Please design the upper half of a desk printer's housing; 50,000 a year, indoors. x and y run from the housing's middle, z from the desk.

- Lower half: rim 295 × 132 at z 40, with a lip 292.9 × 129.9 standing 2 mm up.
- Screw posts for 2.6 mm screws: (−111.5, 58.3) and (88.5, 58.3), tops at z 58.5.
- Frame flange in front: outer face y −60.3, windows 9 mm wide at x −80 and 60, z 26 to 29.
- Removable lids: opening 234 wide about x −11.5, tops at z 66. Fingers reach a thumbwheel at its left edge and a lever at its right.
- Key surround: 18 × 51 at (133, −32). Key board: top at z 53.5, screws at (119, −50), (133, 0), (133, 44).
- Power slide: 13.2 × 10.2 at (132, 54), moving 4 mm in x.
- Lamp on the key board: 3 mm across, at (119.5, 54).
- Roll holders: they stand in slots 8 × 3.5 at (−135.5, 54) and (112.5, 54).
- Battery cap, left end: 42 mm across, centre y 42, z 40, locked by a quarter turn.

This is a large thin shell with many small fixings, so I mould it in ABS with 2 mm walls and 3° of draft on the sides. Its rim clears the lower lip by 0.15 mm all round and stops 0.6 mm short of the lower rim, which leaves a shadow line that hides small mismatches.

Two hooks, 8 mm wide, reach down to the frame's windows and catch by 0.8 mm. Each bends over some 14 mm of free length, at about 1 % strain. With the hooks in front, two screws at the back are enough, and they sit on a ledge that a lid covers.

Ledges along the opening's ends stand 2.5 mm inwards to carry the lids, with catches below for their snap legs. Beside the opening a well 11.5 mm wide at each end gives fingers room at thumbwheel and lever. Three bosses hang from the roof to the key board, and ribs at the left stop the battery cap's turn.

The part in CadQuery (millimetres):

```python
"""Upper case."""

from math import radians, tan
import cadquery as cq

WALL, DRAFT = 2, 1
GAP = 0.3  # round the power slide and the battery cap
WIDTH, DEPTH, CORNER, EDGE = 295, 132, 4, 3
SEAM = 40
TOP = 66
GROOVE, LIP = 0.6, 2  # the seam's shadow line, and the lip behind it
UPPER_DRAFT = 3
CEILING = TOP - WALL
MID, OPENING = -11.5, 117  # the paper's centre line, and half the opening for the lids
LEDGE, CATCH_Z, CATCH_Y, STRIP_CATCH_Y = 2.5, 57.2, 54, -29
FRONT_SILL, REAR_SILL = 54, 60.5
STRIP_Y = -23
SLOPE_Y = 24
REAR_LID_Y = 49.5
WELL, WELL_Y, SHELF_Y, WELL_FLOOR = 11.5, -21, -14.5, 56  # finger wells beside the middle lid
HOOKS = (-80, 60)
CASE_SCREWS = [(MID + s * 100, 58.3) for s in (-1, 1)]
KEY_X = 133
SURROUND, SURROUND_Y = (18, 51), -32
POWER, POWER_TRAVEL = (132, 54), 4
LAMPS = [(119.5, 54), (KEY_X, -9.6)]
BOARD = 1.6
PILOT = 2.1
KEY_BOARD_Z = 51.9
KEY_BOARD_TOP = KEY_BOARD_Z + BOARD
KEY_SCREWS = [(119, -50), (KEY_X, 0), (KEY_X, 44)]
CELL_Y = 42
CAP_D = 35.6
CAP_LUG = 20.5
CAP_FACE = -147.4
CAP_FLANGE = (42, 1.4)
CAP_PUSH = 0.5
CAP_SEAT = ((-WIDTH, -143.75), (CELL_Y - 22, DEPTH))  # upright land in the drafted wall, for the cap's lugs
SHEET = 1
WALL_TOP = 60
FLANGE_Y = -59.3


def about(middle, size):
    return (middle - size / 2, middle + size / 2)


def block(x, y, z, draft=0, r=0):
    """A rectangle between the pairs x and y, extruded from z[0] to z[1] and narrowing by the draft."""
    width, depth, height = abs(x[1] - x[0]), abs(y[1] - y[0]), abs(z[1] - z[0])
    root = cq.Workplane(cq.Plane((sum(x) / 2, sum(y) / 2, z[0]), (1, 0, 0), (0, 0, 1 if z[1] > z[0] else -1)))
    if r:
        root = root.placeSketch(cq.Sketch().rect(width, depth).vertices().fillet(r))
    else:
        root = root.rect(width, depth)
    return root.extrude(height, taper=draft) if draft else root.extrude(height)


def pegs(places, d, span):
    """Upright pins for holes, d across, from span[0] up to span[1]."""
    return cq.Workplane("XY", origin=(0, 0, span[0])).pushPoints(places).circle(d / 2).extrude(span[1] - span[0])


def beside(side, near, far):
    """From near to far outside the lids' opening, on the left (-1) or right (1)."""
    return (MID + side * (OPENING + near), MID + side * (OPENING + far))


def cap_recess():
    """The room for the battery cap's flange above the seam."""
    floor = CAP_FACE + CAP_FLANGE[1] + CAP_PUSH
    return (
        cq.Workplane("YZ", origin=(-WIDTH, CELL_Y, SEAM))
        .circle(CAP_FLANGE[0] / 2 + GAP)
        .extrude(WIDTH)
        .intersect(block((-WIDTH, floor), (0, DEPTH), (SEAM, SEAM + CAP_FLANGE[0]), DRAFT / 2))
    )


def upper_shell():
    """The skin that the upper case shares with the front and rear lids."""
    room = (
        block(about(0, WIDTH - 2 * WALL), about(0, DEPTH - 2 * WALL), (SEAM + GROOVE, CEILING), UPPER_DRAFT, CORNER - 1)
        .faces(">Z").edges().fillet(EDGE - WALL)
        .cut(block(*CAP_SEAT, (CEILING, SEAM + LIP), DRAFT / 2))
    )
    return (
        block(about(0, WIDTH), about(0, DEPTH), (SEAM + GROOVE, TOP), UPPER_DRAFT, CORNER + 1)
        .faces(">Z").edges().fillet(EDGE)
        .cut(room)
    )


inside = DEPTH / 2 - WALL - 0.7
case = upper_shell()
case = case.cut(block(about(0, WIDTH - WALL + 0.2), about(0, DEPTH - WALL + 0.2), (SEAM, SEAM + LIP), 0, CORNER - 0.4))
for length, sill in ((DEPTH, FRONT_SILL), (-DEPTH, REAR_SILL)):
    half = OPENING + (TOP + 1 - sill) * tan(radians(DRAFT / 2))
    case = case.cut(
        cq.Workplane("XZ")
        .polyline([(MID - OPENING, sill), (MID + OPENING, sill), (MID + half, TOP + 1), (MID - half, TOP + 1)])
        .close()
        .extrude(length)
    )
case = case.union(block(about(MID, 2 * OPENING - 10), (55, inside), (REAR_SILL - WALL, REAR_SILL)))  # ledge for the screws
case = case.cut(pegs(CASE_SCREWS, 3, (REAR_SILL - WALL, REAR_SILL)))

for s in (-1, 1):
    for y in ((-61, STRIP_Y), (REAR_LID_Y, 61)):  # the lids' ledges and catches
        case = case.union(block(beside(s, -LEDGE, WALL), y, (CEILING, CEILING - WALL)))
    for y in (-CATCH_Y, STRIP_CATCH_Y, CATCH_Y):
        case = case.union(block(beside(s, -LEDGE, -0.7), about(y, 7), (CEILING - WALL, CATCH_Z), DRAFT))
    for stop in (*about(STRIP_CATCH_Y, 7.2), *about(CATCH_Y, 7.2)):  # none at the front legs, about which the lid tilts as it comes off
        case = case.union(block(beside(s, -LEDGE - 1.5, -LEDGE), about(stop, 1.8), (CEILING, CEILING - WALL)))
    case = (
        case
        .union(block(beside(s, 0.1, WELL + WALL), (WELL_Y - WALL, SHELF_Y), (CEILING, WALL_TOP), DRAFT))
        .union(block(beside(s, 0.1, WELL + WALL), (SHELF_Y, SLOPE_Y + WALL), (CEILING, WELL_FLOOR - WALL), DRAFT))
        .cut(block(beside(s, -1, WELL), (WELL_Y, SLOPE_Y), (TOP, WALL_TOP + WALL), DRAFT))
        .cut(block(beside(s, -1, WELL), (SHELF_Y - 0.3, SLOPE_Y), (TOP, WELL_FLOOR), DRAFT))
        .cut(block(beside(s, -1, 9.3), (SHELF_Y, SLOPE_Y - 4), (WELL_FLOOR - WALL, WELL_FLOOR + 1)))
        .cut(block(beside(s, 3, 11), about(POWER[1], 3.5), (CEILING, TOP), r=0.8))  # slots for roll holders
    )

for x in HOOKS:  # they snap into the frame's front flange
    tip = FLANGE_Y - SHEET - 0.2
    case = case.union(
        cq.Workplane("YZ", origin=(x - 4, 0, 0))
        .polyline([(-inside - 0.6, 52), (-inside - 0.6, 42.5), (tip - 1.5, 26.3), (tip - 0.3, 26.3), (tip + 1, 28.3), (tip + 1, 28.9), (tip + 0.1, 28.9), (1.1 - inside, 42.5), (0.1 - inside, 52)])
        .close()
        .extrude(8)
    )

case = case.cut(block(about(KEY_X, SURROUND[0] + 0.2), about(SURROUND_Y, SURROUND[1] + 0.2), (CEILING, TOP), r=1.6))
case = case.cut(block(about(POWER[0], 13.2 + POWER_TRAVEL + 2 * GAP), about(POWER[1], 10.2 + 2 * GAP), (CEILING, TOP), r=1.5))
case = case.cut(pegs(LAMPS[:1], 3.2, (CEILING - 1, TOP)))
for x, y in KEY_SCREWS:
    case = case.union(
        cq.Workplane(cq.Plane((x, y, CEILING), (1, 0, 0), (0, 0, -1)))
        .circle(5.8 / 2)
        .extrude(CEILING - KEY_BOARD_TOP, taper=DRAFT)
    )
case = case.cut(pegs(KEY_SCREWS, PILOT, (KEY_BOARD_TOP, CEILING)))

left = (-WIDTH / 2, 4 - WIDTH / 2)
case = case.cut(cq.Workplane("YZ", origin=(left[0], CELL_Y, SEAM)).circle((CAP_D + 0.4) / 2).extrude(left[1] - left[0]))
case = case.cut(block(left, about(CELL_Y, 6.6), (SEAM, SEAM + CAP_LUG + GAP), DRAFT / 2))
case = case.cut(cap_recess())
for y, z in ((1.2 - CAP_LUG, 2.9), (-4.2, CAP_D / 2 + 0.4)):  # ribs that end the cap's turn
    case = case.union(block((CAP_SEAT[0][1] - 1.2, CAP_SEAT[0][1] + 2.3), about(CELL_Y + y, 2), (CEILING, SEAM + z), DRAFT / 2))

result = case
```
